While a tool changer is craned, its swinging arm must be locked to the fixed bracket, and whatever locks it should stay on the machine afterwards. Three M8 threads, 19 mm deep, open downward in one level plane: A and B in the bracket, C in the arm's link, with B 180 mm from A at -15° and C, in the locked pose, 180 mm from A at 130°. Between them, 129 mm from A at 81°, the link's pivot has a 54 mm cap whose screw heads hang 11.5 mm below that plane. If the changer hangs 30° askew, the arm's 1.0 kN pulls or pushes along A to C with about 1.8 kN; between lifts the part is stowed in coolant and chips, and 500 changers are built a year.

Both C and B lie 180 mm from A, so one flat strap does it. It turns about the screw in A, and the second screw fixes it either to the link for lifting or to the bracket for storage. Level, it would strike the pivot's screw heads on the way, so the screw in A is first backed out three turns and the strap's free end dipped: the nearest head is 110 mm from A, and a tilt of 6°, which the 9 mm hole allows, takes the strap 11.5 mm down there. Strap and screws stay on the changer.

I laser cut it from 6 mm S235, 25 mm wide with round ends, and zinc plate it against coolant. The weakest section is beside a hole: (25 - 9) × 6 = 96 mm², so 1.8 kN gives 19 N/mm². Pushed, a strap of this section and 180 mm length would buckle only at about 29 kN (π² × 210,000 × 450 / 180²).

The holes are 9 mm for M8 screws. That half millimetre all round lets the second screw find its thread when the arm stands slightly off its pose.

CAD program (FreeCAD, mm):

```python
"""Transit strap. Along x from the screw that it turns about, under z = 0.."""

import FreeCAD as App
import Part
from FreeCAD import Vector

STRAP_PITCH = 180
STRAP_WIDTH = 25
STRAP = 6


def holes(shape, places, d, low, high):
    for x, y in places:
        shape = shape.cut(Part.makeCylinder(d / 2, high - low, Vector(x, y, low)))
    return shape


r = STRAP_WIDTH / 2
outline = Part.Wire([
    Part.LineSegment(Vector(0, -r, -STRAP), Vector(STRAP_PITCH, -r, -STRAP)).toShape(),
    Part.Arc(
        Vector(STRAP_PITCH, -r, -STRAP),
        Vector(STRAP_PITCH + r, 0, -STRAP),
        Vector(STRAP_PITCH, r, -STRAP),
    ).toShape(),
    Part.LineSegment(Vector(STRAP_PITCH, r, -STRAP), Vector(0, r, -STRAP)).toShape(),
    Part.Arc(
        Vector(0, r, -STRAP),
        Vector(-r, 0, -STRAP),
        Vector(0, -r, -STRAP),
    ).toShape(),
])
strap = Part.Face(outline).extrude(Vector(0, 0, STRAP))
strap = holes(strap, [(0, 0), (STRAP_PITCH, 0)], 9, -STRAP, 0)

result = strap
Part.show(result)
```
